Design the shell that joins an electric gripper to the robot's hand-operated coupling. Datum: the coupling's flat face, on its axis; depths run away from the robot.

- The robot's spigot, 64 mm across and 7 deep, centres the gripper. A recess in its middle, 18 mm across, leaves room up to depth 1.
- An M6 pull stud on the axis seats at depth 2.
- A 4 mm key pin at Y 26 reaches depth 10.5 and sets the angle.
- A contact block, 6 x 18 x 1.5, lies at X -22.5, face at depth 7.5; its leads pass through, 12 mm wide.
- The motor, 32 mm across, fills depth 11 to 69 on the axis.
- Its plate is held by four M3 screws at X ±35, Y ±28.5, depth 69.
- The jaw guide, 88 x 73 mm, begins at depth 80.

Tool and work weigh 5 kg, centred at up to depth 108, in any attitude. Keep within 95 x 80 mm. People work beside it. 5,000 a year.

The shell must change from a round coupling to a rectangular guide round a motor. Milled from solid, most of the block would become chips, so it is die-cast in A380 with 2.5 mm walls and 1° of draft.

A 69 mm round neck flares between depths 29 and 57 into an 88 x 73 mm box. The flare is rounded, with no edge to hurt a hand. Four posts come down from it to the motor plate, with threads 8 mm deep.

A bulkhead 2.5 mm thick closes the neck above the motor. A boss on it gives the stud 8 mm of thread. Held level, the load makes 49 N x 108 mm = 5.3 N m; tipping on the neck's rim, it pulls the stud with about 153 N, which this thread carries easily.

The spigot's bore, the top face and the stud's seat are machined, since they set the gripper's position. The key's slot is 1 mm longer radially, so that it sets only the angle and does not fight the bore.

The model, in CadQuery:

```python
"""Gripper body. Its neck is the tool's half of the quick changer.
z points toward the robot, and the coupling's flat face lies at z = -22, so depth = -22 - z."""

from math import radians, tan
import cadquery as cq

LEAD = 0.5  # gap under the spigot, and extra wall in the neck
EDGE = 0.3  # stock in the bore, taper of boss and posts, gap over the guide's floor
DOWEL_FIT = 0.01  # m6
BOND = 0.1  # added to the length and width of a bonded seat
STOCK = 0.4  # on die-cast faces that are machined
DRAFT = 1
SLOPE = tan(radians(DRAFT))
LIP = 1.5  # depth of the contact block's seat


class CARRIER:
    thread = 8


class KEY_DOWEL:  # clocks the gripper
    d = 4
    play = 0.03


class CHANGER:
    r = 35.5
    high = 22
    spigot = 32
    spigot_high = 7
    key = (0, 26)


class PULL_STUD:
    boss = -24
    m = 6


class CONTACTS:
    x = -22.5
    long = 18
    wide = 6
    window = 12


class GRIPPER:
    neck = 34.5
    flare_from = -62
    flare_to = -80
    flare_r = 56
    flare = 25
    blend = 3
    wide = 88
    deep = 73
    corner = 9
    bottom = -102
    wall = 2.5
    post = (35, 28.5)
    post_d = 6.5
    boss = 7.5


class GUIDE:
    high = 13.3
    floor = 3
    plate = 5


class CARRIAGE:
    high = 10


class JAW:
    plate = 6


CHANGER_BOTTOM = -CHANGER.high - CHANGER.spigot_high
BULKHEAD_TOP = CHANGER_BOTTOM - LEAD
BULKHEAD_Z = BULKHEAD_TOP - GRIPPER.wall
GUIDE_BOTTOM = GRIPPER.bottom - GUIDE.high
RACK_Z = GUIDE_BOTTOM + GUIDE.floor + EDGE
PLATE_Z = RACK_Z + JAW.plate + CARRIAGE.high
PLATE_TOP = PLATE_Z + GUIDE.plate


def round_body(*corners):
    """A round body from the corners (r, z) of its half section."""
    return cq.Workplane("XZ").polyline(corners).close().revolve(360, (0, 0, 0), (0, 1, 0))


def rounded_rect(wide, long, r):
    return cq.Sketch().rect(wide, long).vertices().fillet(r)


def gripper_form(wall):
    """A round neck that flares into a rounded box; with a wall, the room inside it."""
    g, top = GRIPPER, -CHANGER.high + STOCK
    neck, drop = g.neck - wall - (LEAD if wall else 0), wall / 2
    bend = (neck + SLOPE * (top - g.flare_from), g.flare_from - drop)
    section = (
        cq.Sketch()
        .polygon([(0, g.bottom), (g.flare_r, g.bottom), (g.flare_r, g.flare_to - 3 * drop), bend, (neck, top), (0, top), (0, g.bottom)])
        .vertices(cq.selectors.NearestToPointSelector((*bend, 0)))
        .fillet(g.flare + wall)
    )
    box = (
        cq.Workplane("XY", origin=(0, 0, g.bottom))
        .placeSketch(rounded_rect(g.wide - 2 * wall, g.deep - 2 * wall, g.corner - wall))
        .extrude(top - g.bottom, taper=DRAFT)
    )
    form = cq.Workplane("YZ").placeSketch(section).revolve(360, (0, 0, 0), (0, 1, 0)).intersect(box)
    if not wall:
        form = form.edges().filter(lambda e: e.geomType() not in ("LINE", "CIRCLE")).fillet(g.blend)
    return form


def gripper_posts(z):
    """Workplane at z with the places of the four posts"""
    x, y = GRIPPER.post
    return cq.Workplane("XY", origin=(0, 0, z)).pushPoints([(sx * x, sy * y) for sx in (1, -1) for sy in (1, -1)])


def gripper_room():
    above = cq.Workplane("XY", origin=(0, 0, BULKHEAD_Z)).circle(2 * GRIPPER.neck).extrude(-BULKHEAD_Z)
    post = cq.Solid.makeCone(GRIPPER.post_d / 2 - EDGE, GRIPPER.post_d / 2 + EDGE, GRIPPER.flare_from - PLATE_TOP)
    posts = gripper_posts(PLATE_TOP - STOCK).eachpoint(lambda loc: post.moved(loc), True)
    return gripper_form(GRIPPER.wall).cut(above).cut(posts)


def gripper_socket():
    """As cast: the socket for the changer's spigot, down to the bulkhead with the stud's boss"""
    r, boss, top, seat = CHANGER.spigot - EDGE, GRIPPER.boss, STOCK - CHANGER.high, PULL_STUD.boss + STOCK
    return round_body((0, seat), (boss, seat), (boss + EDGE, BULKHEAD_TOP), (r - 0.2, BULKHEAD_TOP), (r, top), (0, top))


c, k, seat, boss = CHANGER, CONTACTS, PULL_STUD.boss, GRIPPER.boss + 1
shell = (
    gripper_form(0)
    .cut(gripper_room())
    .cut(gripper_socket())
    .cut(round_body((0, seat), (boss, seat), (boss, BULKHEAD_TOP), (c.spigot, BULKHEAD_TOP), (c.spigot, -c.high), (c.r, -c.high), (c.r, 0), (0, 0)))
    .cut(cq.Workplane("XY").circle(PULL_STUD.m / 2).extrude(GRIPPER.bottom))
)

# slot for the key, and window for the leads
key_d = KEY_DOWEL.d + KEY_DOWEL.play + DOWEL_FIT
key_slot = cq.Workplane("XY", origin=(*c.key, BULKHEAD_TOP)).slot2D(1 + key_d, key_d, 90).extrude(-GRIPPER.wall)
contacts = cq.Workplane("XY", origin=(k.x, 0, BULKHEAD_TOP))
window = contacts.placeSketch(rounded_rect(k.wide + BOND, k.window, 2)).extrude(-GRIPPER.wall)
shell = shell.cut(key_slot).cut(window)

# seat of the contact block
block_seat = contacts.placeSketch(rounded_rect(k.wide + BOND, k.long + BOND, 2)).extrude(-LIP, combine=False)
shell = shell.cut(block_seat)

shell = shell.cut(gripper_posts(PLATE_TOP).circle(GRIPPER.post_d / 2).extrude(-1))
shell = shell.cut(gripper_posts(PLATE_TOP).circle(3 / 2).extrude(CARRIER.thread))

result = shell
```
